Two folding blades of a drone rotor are held between a hub below and this part above.

- Pivots: M8 cap screws at x = ±42 mm from the rotor's axis, screwed down into the hub. Their heads, 13 mm across, bear on this part.
- Round each screw stands a steel bush, 11.9 mm outside, whose end meets the underside. The bush takes the clamping force.
- Also against the underside lies a PTFE washer, 12 mm inside, 40 mm outside and 1 mm thick, on the blade's root. Bush and blade stack are equally long.
- The blades must turn by hand, yet stay where they are put when the rotor is still.
- Each blade pulls outward with 7.3 kN at top speed; this part takes half.
- Wet, dusty, chemical spray.

600 are needed each year.

Since the bushes take the screw force, nothing would press on the blades. The friction has to come from something elastic. I put a ring groove round each pivot, 20 mm inside, 28 mm outside and 2.25 mm deep. An O-ring of 3 mm cord in it is squeezed by a quarter and pushes the PTFE washer onto the blade, whatever the tightening torque.

The plate is milled from 6061-T6 and anodised. Its outline, 124 × 40 mm with round ends, covers the washers. The rim is 6 mm thick, which leaves 3.75 mm over the grooves. A rib 20 mm wide brings the middle to 10 mm, under the screw heads and between them.

Half a blade's pull, 3.65 kN, runs from pivot to pivot. The section is weakest through a pivot hole, where 320 mm² less 84 for the hole and 18 for the groove leaves 218 mm². That is 17 MPa of direct tension.

The part in build123d (millimetres):

```python
"""Blade plate."""

from functools import cache
from build123d import *

BLADE_PIVOT = 42
BLADE_Z = 124
BLADE_ROOT_T = 16
BLADE_WASHER_T = 1
HUB_TOP, PLATE_Z = (BLADE_Z + s * (BLADE_ROOT_T / 2 + BLADE_WASHER_T) for s in (-1, 1))
HUB_R = 20
PLATE_RIM = 6
PLATE_T = 10
BLADE_RING_D = 20
BLADE_GROOVE_W = 4
BLADE_GROOVE = 2.25
Z = Vector(0, 0, 1)
CUT = Mode.SUBTRACT
CLEAR = {3: 3.4, 4: 4.5, 5: 5.5, 6: 6.6, 8: 8.4}


def outline(points, plane=Plane.XY):
    """A closed sketch; a third number on a point rounds that corner."""
    with BuildSketch(plane) as sketch:
        Polygon(*[p[:2] for p in points], align=None)
        for p in points:
            if len(p) > 2:
                fillet(sketch.vertices().sort_by_distance((p[0], p[1], 0))[0], p[2])
    return sketch.sketch


def rect(x0, x1, y0, y1, r=0):
    return [(x, y, r) if r else (x, y) for x, y in ((x0, y0), (x1, y0), (x1, y1), (x0, y1))]


def pad(points, start, end, mode=Mode.ADD, plane=Plane.XY):
    """Extrudes an outline (x, y) along z."""
    extrude(outline(points, plane.offset(start)), end - start, dir=plane.z_dir, mode=mode)


def turned(profile, at=(0, 0, 0), way=Z, mode=Mode.ADD):
    """Revolves an outline (radius, height) about an axis."""
    base = Plane(at, z_dir=way)
    revolve(outline(profile, Plane(at, base.x_dir, -base.y_dir)), Axis(at, way), mode=mode)


def rod(d, at, way, length, mode=Mode.ADD):
    """A cylinder from a point, or from each of a list of points."""
    with Locations(*[Plane(p, z_dir=way) for p in (at if isinstance(at, list) else [at])]):
        Cylinder(d / 2, length, align=(Align.CENTER, Align.CENTER, Align.MIN), mode=mode)


def hole(d, at, way, depth):
    rod(d, at, way, depth, CUT)


@cache
def make_blade_plate():
    reach, groove = BLADE_PIVOT + HUB_R, BLADE_RING_D / 2
    with BuildPart() as plate:
        pad(rect(-reach, reach, -HUB_R, HUB_R, HUB_R - 0.5), PLATE_Z, PLATE_Z + PLATE_RIM)
        pad(rect(-BLADE_PIVOT - 11, BLADE_PIVOT + 11, -10, 10, 9), PLATE_Z, PLATE_Z + PLATE_T)
        for s in (-1, 1):
            hole(CLEAR[8], (s * BLADE_PIVOT, 0, PLATE_Z), Z, PLATE_T)
            turned(rect(groove, groove + BLADE_GROOVE_W, 0, BLADE_GROOVE), (s * BLADE_PIVOT, 0, PLATE_Z), mode=CUT)  # for the friction ring
    return plate.part


result = make_blade_plate()
```
